A robot shows its state by an upright strip of light on its chest, and this is the window that spreads the light and carries the lamps; 50 are wanted a year. It sits in a slot 18.6 mm wide and 190.6 high, with rounded corners, in a 2 mm panel that lies 2.5 mm behind the chest's outer surface; that surface is curved and leans out by about 18 mm from the slot's bottom to its top. The lamp board behind it is 20 x 190 x 1.6 mm, leans at 6.5°, has screw holes at its middle and 90 mm above and below for 2.2 mm thread-forming screws, and its front stands 5 to 9 mm behind the window, and 6 to 8 mm at the holes.

Light has to pass and spread, and the back must hold a board, so I print the window in tinted translucent resin and polish it. Printing follows the chest's curve without a mould.

The bar is 18 x 190 mm and leaves 0.3 mm of play all round in the slot. Its face stands 1.5 mm proud of the panel but stays 1 mm below the chest's outer surface, where it is less likely to be scratched.

Behind the panel a flange 1.5 mm thick reaches 4 mm past the bar on every side. It gives a bonding face and stops the window from being pushed out through the slot.

Three posts of 5.5 mm grow from the back to the board's front. Their lengths differ, because the board is flat and the chest is curved. The screws come from behind, so the board can be changed while the window stays bonded in.

The part in build123d (millimetres):

```python
"""Chest diffuser, where it sits in the robot: z is up from the floor, x = 0 is the middle, and the chest faces -y."""

import math
from functools import cache
from typing import NamedTuple
from build123d import *

WALL, THIN_WALL, SEAM = 2.5, 2, 0.2  # the chest's wall, the panel behind it, gap between two halves
FRONT, REAR = -1, 1  # the way along y that a cover's half leaves its core
SKIN_DRAFT, DRAFT, RIB_DRAFT, SHUT_OFF = (math.tan(math.radians(a)) for a in (1.5, 1, 0.6, 3))  # of moulded skins, their flats, ribs and bosses; where core and cavity meet
PAST = 3
TORSO_Z, TORSO_TOP, TORSO_SIDE = 1031, 1370.8, 133
TORSO_ROWS = [(1010, 90, -69, 69, 3.6), (1080, 93, -74, 74, 3.6), (1138, 102, -82, 80, 3.5), (1180, 117, -88, 84, 3.3), (1219, 133, -91, 85, 3.2),
              (1262, 143, -88, 84, 3.2), (1305, 145, -69, 75, 3.2), (1335, 140, -44, 60, 3.2), (1351, 120, -41, 51, 3), (1363, 90, -40, 45, 2.8), (1371, 64, -38.5, 39, 2.6)]
CREST_BLEND = 0.06  # for bodies with a crest; the chest has none


def polar(radius, degrees):
    return radius * math.cos(math.radians(degrees)), radius * math.sin(math.radians(degrees))


def circle_of(diameter, count, start=0):
    return [polar(diameter / 2, start + 360 * k / count) for k in range(count)]


def across(axis, at=0):
    """The sketch plane square to an axis. Its two coordinates are (y, z) for X, (x, z) for Y and (x, y) for Z."""
    return {"X": Plane.YZ.offset(at), "Y": Plane.XZ.offset(-at), "Z": Plane.XY.offset(at)}[axis]


def slab(sketch, axis, start, end):
    """A flat outline, extruded from start to end along an axis."""
    a, b = across(axis, start), across(axis, end)
    solids = [Solid.extrude(a * face, b.origin - a.origin) for face in sketch.faces()]
    return solids[0] if len(solids) == 1 else Compound(solids)


def rod(d, axis, start, end, at=(0, 0)):
    a, b = (across(axis, v).from_local_coords(at) for v in (start, end))
    return Solid.make_cylinder(d / 2, abs(end - start), Plane(a, z_dir=b - a))


def contour(*corners):
    """A flat outline through corners (u, v) or (u, v, radius)."""
    face = Face(Wire.make_polygon([c[:2] for c in corners]))
    for u, v, *radius in corners:
        if radius and radius[0]:
            face = face.fillet_2d(radius[0], [face.vertices().sort_by_distance((u, v, 0))[0]])
    return face if face.normal_at().Z > 0 else -face


def oblong(u0, u1, v0, v1, radius=0):
    return contour((u0, v0, radius), (u1, v0, radius), (u1, v1, radius), (u0, v1, radius))


def turned(*corners, axis="Z"):
    """A solid of revolution through corners (radius, place along the axis)."""
    plane = {"X": Plane((0, 0, 0), (0, 1, 0), (0, 0, -1)), "Y": Plane.XY, "Z": Plane.XZ}[axis]
    return Solid.revolve(plane * contour(*corners), 360, getattr(Axis, axis))


def cut(*solids):
    add(list(solids), mode=Mode.SUBTRACT)


def keep(solid):
    add(solid, mode=Mode.INTERSECT)


def common(a, b):
    """What two solids share, as one shape."""
    return Compound((a & b).solids())


def evened(rows, count):
    """Rows at even steps, on curves that pass through the given ones without overshooting them."""
    steps = [math.hypot(b[0] - a[0], max(abs(v - u) for u, v in zip(a[1:4], b[1:4]))) for a, b in zip(rows, rows[1:])]
    rates = [[(v - u) / h for u, v in zip(a, b)] for a, b, h in zip(rows, rows[1:], steps)]
    slopes = [rates[0], *([2 * p * q / (p + q) if p * q > 0 else 0 for p, q in zip(a, b)] for a, b in zip(rates, rates[1:])), rates[-1]]
    out = []
    for i in range(count):
        s, k = i * sum(steps) / (count - 1), 0
        while k < len(steps) - 1 and s > steps[k]:
            s, k = s - steps[k], k + 1
        t, h = s / steps[k], steps[k]
        out.append([(1 + 2 * t) * (1 - t) ** 2 * a + t * (1 - t) ** 2 * h * p + t * t * (3 - 2 * t) * b + t * t * (t - 1) * h * q
                    for a, b, p, q in zip(rows[k], rows[k + 1], slopes[k], slopes[k + 1])])
    return out


def flowing(rows, wall=0, count=18, points=24, side=0):
    """A smooth body along Z through rows (z, half width, front, back, fullness[, middle]); with a wall, the room inside it; with a side, that half of it, with draft."""
    rows, wires = evened([(*row, 0) if len(row) == 5 else row for row in rows], count), []
    full = lambda c, s, n: (abs(c) ** n + abs(s) ** n) ** (-1 / n)
    for k, (z, half, front, back, n, middle, *crest) in enumerate(rows):
        a, b = rows[max(k - 1, 0)], rows[min(k + 1, count - 1)]
        leans = [math.atan2(way * (b[i] - a[i]), b[0] - a[0]) for i, way in ((1, 1), (2, -1), (3, 1), (6 if crest else 1, 1))]
        lift = wall * math.sin(max(leans, key=abs)) ** 3
        flank, fore, aft, crest_flank = ((wall - lift * math.sin(lean)) / math.cos(lean) for lean in leans)
        half, front, back, ring = half - flank, front + fore, back - aft, []
        if side:
            seam, depth = -PAST if wall else SEAM / 2, back if side == REAR else -front
            for c, s in circle_of(2, points)[:points // 2 + 1]:
                y = seam + (depth - seam) * round(s, 9) * full(c, s, n)
                ring.append(Vector((half - SKIN_DRAFT * y / math.cos(leans[0])) * c * full(c, s, n), side * y, z + lift))
            step = (ring[1] - ring[0]).length
            ways = [Vector(-SKIN_DRAFT / math.cos(leans[0]), way * side, 0) * step for way in (1, -1)]
            wires.append(Wire([Edge.make_spline(ring, ways, parameters=list(range(len(ring))), scale=False), Edge.make_line(ring[-1], ring[0])]))
            continue
        for c, s in circle_of(2, points, 90):
            reach = full(c, s, n)
            if crest:
                proud = full(c * half / (crest[0] - crest_flank), s, crest[1] + wall * (crest[1] - 2) / 20) - reach
                reach += (proud + math.hypot(proud, CREST_BLEND * c * s)) / 2
            ring.append((middle + half * c * reach, (front + back + (back - front) * s * reach) / 2, z + lift))
        wires.append(Wire([Edge.make_spline(ring, periodic=True, parameters=list(range(points + 1)))]))
    return Solid.make_loft(wires)


def flared(axis, *stations):
    """A ruled body through flat outlines, each at its place along an axis."""
    return Solid.make_loft([across(axis, at) * face.outer_wire() for at, face in stations], True)


def corners_of(u0, u1, v0, v1, radius=0):
    return [(u0, v0, radius), (u1, v0, radius), (u1, v1, radius), (u0, v1, radius)]


def spread(corners, by):
    """The outline through corners, moved outward by a distance."""
    points, out = [Vector(c[:2]) for c in corners], []
    turn = math.copysign(1, sum(a.cross(b).Z for a, b in zip(points, points[1:] + points[:1])))
    for k, (point, (_, _, *radius)) in enumerate(zip(points, corners)):
        a, b = (point - points[k - 1]).normalized(), (points[(k + 1) % len(points)] - point).normalized()
        moved = point + (a + b).cross(Vector(0, 0, turn)) * (by / (1 + a.dot(b)))
        out.append((moved.X, moved.Y, *[max(r + by * turn * math.copysign(1, a.cross(b).Z), 0.5) for r in radius if r]))
    return contour(*out)


def drafted(corners, side, by=0, slope=DRAFT, reach=200):
    """An outline in (x, z), drawn from behind the seam out through a cover's half; it is larger by `by` at the seam, and grows with the slope."""
    return flared("Y", *((side * y, spread(corners, by + slope * y)) for y in (-PAST - 1, reach)))


@cache
def torso_skin(side, wall=0):
    with BuildPart() as skin:
        add(flowing(TORSO_ROWS, wall, count=24, side=side))
        keep(drafted(corners_of(wall - TORSO_SIDE, TORSO_SIDE - wall, TORSO_Z - 5 - wall, TORSO_TOP - wall), side, slope=-DRAFT, reach=100))
    return skin.part


PITCH = {2.5: 0.45, 3: 0.5, 4: 0.7, 5: 0.8, 6: 1}


class Screws(NamedTuple):
    """A set of like screws. Each seat is the face under a head; grip is the unthreaded length, well the room bored above the seat."""
    name: str
    kind: str
    d: float
    length: float
    grip: float
    well: float
    seats: list

    def at(self, frame):
        return self._replace(seats=[frame * place for place in self.seats])


def screws(name, grip, *seats, well=0):
    kind, size = name.split()
    d, length = (float(v) for v in size.lstrip("M").split("x"))
    return Screws(name, kind, d, length, grip, well, [Plane(point, z_dir=way).location for point, way in seats])


def pattern(name, grip, way, level, points, well=0):
    """Screws whose heads look along way ("+X", "-Z") and bear at level."""
    out = [float(way[0] + "1") * (axis == way[1]) for axis in "XYZ"]
    return screws(name, grip, *[(across(way[1], level).from_local_coords(p), out) for p in points], well=well)


def tap(*sets, through=0):
    """Tapped holes, blind or through a wall; pilot holes for screws that form their own thread."""
    for s in sets:
        if s.kind == "TAPPING":
            hole = rod(round(0.78 * s.d, 1), "Z", -s.grip, -s.length - 1.5)
        elif through:
            hole = rod(s.d, "Z", -s.grip, -s.grip - through)
        else:
            r, core, end = s.d / 2, (s.d - PITCH[s.d]) / 2, -s.length - 2 * PITCH[s.d]
            hole = turned((0, -s.grip), (r, -s.grip), (r, end), (core, end), (core, end - 2 * PITCH[s.d]), (0, end - 2 * PITCH[s.d]))
        cut(*[place * hole for place in s.seats])


def blind_posts(skin, s, d, reach=90):
    """Bosses that take thread-forming screws."""
    add([common(place * rod(d, "Z", -s.grip, -reach), skin) for place in s.seats])
    tap(s)


BOARD_T = 1.6
LIGHT_Z = (1050, 1240)
LIGHT_W = 18
CHEST_BOARD_HOLES = [(0, -90), (0, 0), (0, 90)]
CHEST_BOARD_FRAME = Pos(0, -67, 1146) * Rot(96.5, 0, 0)
CHEST_BOARD_SCREWS = pattern("TAPPING 2.2x6.5", BOARD_T, "-Z", 0, CHEST_BOARD_HOLES).at(CHEST_BOARD_FRAME)


def light_slot(play):
    return slab(oblong(-LIGHT_W / 2 - play, LIGHT_W / 2 + play, LIGHT_Z[0] - play, LIGHT_Z[1] + play, 5), "Y", -120, -50)


@cache
def make_chest_diffuser():
    with BuildPart() as lens:
        add(common(torso_skin(FRONT, 1), light_slot(0)))
        add(common(torso_skin(FRONT, WALL + THIN_WALL), light_slot(4)))
        cut(torso_skin(FRONT, WALL + THIN_WALL + 1.5))
        blind_posts(torso_skin(FRONT, WALL), CHEST_BOARD_SCREWS, 5.5)
    return lens.part


result = make_chest_diffuser()
```
